- Lengthens a measuring stylus by 50 mm.
- Above: a holder with an M5 thread 9 deep in a flat boss 20 across.
- Below: a stylus with an M5 stud 6 long and a shoulder 11 across.
- Datum: the holder's flat face. The stylus's shoulder must seat 50 mm below it, square to the axis.
- Load: a light touch from the side at the stylus's ball. Any bending shows up as measuring error.
- All that hangs from the probe may weigh 500 g, and several extensions may be in use at once.
- Screwed in and out by hand, in a workshop at 18 to 26 °C.
- 250 a year.

Stiffness and weight pull against each other here. Bending stiffness grows with the fourth power of diameter, so a body of 11 mm is 23 times as stiff as a plain 5 mm rod. It also matches the stylus's shoulder, which then seats on its full face.

In aluminium 7075 the piece weighs about 13 g. Steel would weigh nearly three times that, out of 500 g for everything. The strong 7075 grade also suits an M5 thread that is screwed in and out often.

It is turned from 11 mm bright bar, so the outside needs no cut. One end has an M5 stud 7 long with a relief at its root, so the shoulder closes flat on the holder. It stays clear of the bottom of the 9 mm thread. The other end is tapped 9 deep for the stylus's 6 mm stud.

CAD program (FreeCAD, mm):

```python
"""Short extension."""

import math
import FreeCAD as App
import Part
from FreeCAD import Vector

EXTENSION_D = 11
PITCH = {3: 0.5, 4: 0.7, 5: 0.8, 6: 1, 8: 1.25, 10: 1.5, 12: 1.75, 16: 2}


def post(d, z):
    """A round bar on the z axis between two heights."""
    return Part.makeCylinder(d / 2, z[1] - z[0], Vector(0, 0, z[0]))


def holes(shape, places, d, depth, start=0):
    """Holes that run down each place's z axis, from start below it."""
    for place in places:
        shape = shape.cut(post(d, (-start - depth, -start)).transformed(place.toMatrix()))
    return shape


def blind_threads(shape, places, d, depth, start=0):
    """Tapped holes, with the core drilled on for the tap's lead."""
    shape = holes(shape, places, d, depth, start)
    return holes(shape, places, round(d - PITCH[d], 1), depth + 2 * PITCH[d], start)


def spin(points):
    """Revolves a half section, given as radius and height, about z."""
    corners = [Vector(x, 0, z) for x, z in points]
    face = Part.Face(Part.makePolygon(corners + corners[:1]))
    return face.revolve(Vector(0, 0, 0), Vector(0, 0, 1), 360)


def stub(d, pitch, start, end):
    """The half section of a male thread from its tip at start to a shoulder at end, with a lead-in and a relief."""
    way, root = math.copysign(1, end - start), d / 2 - 0.75 * pitch
    relief = end - way * max(1.5, 1.5 * pitch + 0.5)
    return [(0, start), (root, start), (d / 2, start + way * 0.75 * pitch), (d / 2, relief), (root, relief), (root, end)]


OVER = App.Rotation(Vector(0, 1, 0), 180)
length = 50

r = EXTENSION_D / 2
p = spin([*stub(5, PITCH[5], 7, 0), (r, 0), (r, -length), (0, -length)])
p = blind_threads(p, [App.Placement(Vector(0, 0, -length), OVER)], 5, 9)

result = p
Part.show(result)
```
